A transformer's core and coils, 19 kN in all, are lowered by crane into a steel tank. A shelf runs along each long side, and a core foot that comes down askew would land on it. This part stands on the shelf and leads the foot past.

- Datum: the shelf's free edge. The shelf is the level leg of a steel angle, 69.85 mm deep from that edge to the tank's side; the other leg hangs down from the edge.
- A centred foot passes 12 mm clear of the edge. It may arrive up to 50 mm too far toward the side.
- The foot is 101.6 mm wide and meets the part at mid-width.
- Nothing may project past the shelf's edge.
- Side push from the hanging load: 500 N.
- Stays in transformer oil at up to 100 °C.
- 1,200 a year.

The foot needs a slope that begins behind its worst position and ends at the shelf's edge. A flat plate standing on edge does this, so I cut it by laser from 6.35 mm mild steel and weld it to the shelf.

The base is 69.85 mm long, the full depth of the shelf. The plate rises 120 mm, and its sloping edge runs back 57.85 mm over that height. This is 26° from vertical, steep enough for a steel foot to slide down. With the 12 mm clearance, the slope reaches feet up to about 70 mm off centre, against the 50 mm asked.

The top is 12 mm wide with 6 mm radii, so that it offers the foot no sharp corner. With 500 N at the tip, bending stays near 20 MPa at the worst height, so thicker plate would gain nothing.

The model, in OpenSCAD:

```openscad
// Foot guide. Stands on the shelf; a foot that is lowered askew slides down its slope.

$fn = 96;

PAN_T = 6.35;
STIFFENER = 69.85;
RAMP_H = 120;   // leads the core's feet past the shelf
RAMP_TIP = 12;

tip_r = RAMP_TIP / 2;
slope = atan2(RAMP_H, STIFFENER - RAMP_TIP);

// Side view: a sharp foot and a tip with both corners rounded
module outline() {
    hull() {
        polygon([[0, 0], [STIFFENER, 0], [STIFFENER, RAMP_H - tip_r]]);
        translate([STIFFENER - tip_r, RAMP_H - tip_r])
            circle(tip_r);
        // touches both the top and the slope
        translate([STIFFENER - RAMP_TIP + tip_r * tan(slope / 2), RAMP_H - tip_r])
            circle(tip_r);
    }
}

rotate([90, 0, 90])
    linear_extrude(PAN_T, center = true)
        outline();
```
